On a drone's landing gear, a metal fork straddles each 18 mm leg tube and is bolted through it. The leg can slide sideways in the fork, and I want it held central and square.

Use the point where the bolt's axis crosses the leg's axis as datum. The fork's inner faces are 22.8 mm apart along the bolt. Its arms are 8 mm thick, 4 mm above and below the bolt, and the gap closes 13.2 mm inboard of the bolt. The leg leans 16° from vertical, in the plane square to the bolt. A 4.4 mm steel sleeve runs through fork and leg and carries the landing loads metal to metal, so your part only locates. It can be bonded to the leg. Expect rain and dirt. We use 800 a year and would rather not pay for a mould.

Left alone, the leg has 2.4 mm to slide on each side. The part is a sleeve round the leg with two 9 mm round bosses along the bolt. They measure 22.4 mm over their ends, which leaves 0.2 mm a side in the fork.

The sleeve is 22 mm across. With the leg at 16°, it reaches 12.6 mm inboard at the edge of the fork's arms, just short of the gap's end at 13.2 mm. It runs from 8 mm below the bolt to 16 mm above.

The bore is 18.2 mm, giving 0.1 mm all round for adhesive, with lead-ins at both mouths. A 4.6 mm cross hole clears the steel sleeve, so landing loads across the bolt stay out of the plastic. A push along the bolt does pass through the bond and one boss. Even 200 N there puts under 5 MPa on the boss's end, against some 45 MPa that PA12 can bear.

Powder-printed PA12 suits this light duty, makes the crossing cylinders in one piece and needs no mould. Printed holes can come out 0.3 mm small, and leg and steel sleeve each have only 0.2 mm of clearance on diameter. So ream the bore to 18.2 mm and drill the cross hole to 4.6 mm after printing.

CAD program (FreeCAD, mm):

```python
"""Cross clamp. A sleeve bonded on the leg over its cross hole; its two bosses turn the leg square to the fork.

The origin is where the axes of bolt and leg cross; z runs up the leaning leg, and y along the bolt.
"""

import FreeCAD as App
import Part
from FreeCAD import Vector

LEAD_IN = 0.4
LEG_D = 18
CLAMP_D, CLAMP_SPAN, CLAMP_BOSS = 22, (-8, 16), 11.2
CRUSH_D = 4.5


def pin(d, start, end, axis=Vector(0, 0, 1)):
    """A cylinder about an axis through the origin, from start to end along it."""
    return Part.makeCylinder(d / 2, end - start, axis * start, axis)


def led_in_bore(d, start, end):
    """A bore along z with a lead-in at each mouth."""
    r = d / 2
    lower = Part.makeCone(r + LEAD_IN, r, LEAD_IN, Vector(0, 0, start))
    upper = Part.makeCone(r, r + LEAD_IN, LEAD_IN, Vector(0, 0, end - LEAD_IN))
    return pin(d, start + LEAD_IN, end - LEAD_IN).multiFuse([lower, upper])


Y = Vector(0, 1, 0)

clamp = pin(CLAMP_D, *CLAMP_SPAN)
clamp = clamp.makeChamfer(0.6, [e for e in clamp.Edges if isinstance(e.Curve, Part.Circle)])
clamp = clamp.fuse(pin(9, -CLAMP_BOSS, CLAMP_BOSS, Y)).removeSplitter()
clamp = clamp.cut(led_in_bore(LEG_D + 0.2, *CLAMP_SPAN))
clamp = clamp.cut(pin(CRUSH_D + 0.1, -CLAMP_BOSS, CLAMP_BOSS, Y))

result = clamp.removeSplitter()
Part.show(result)
```
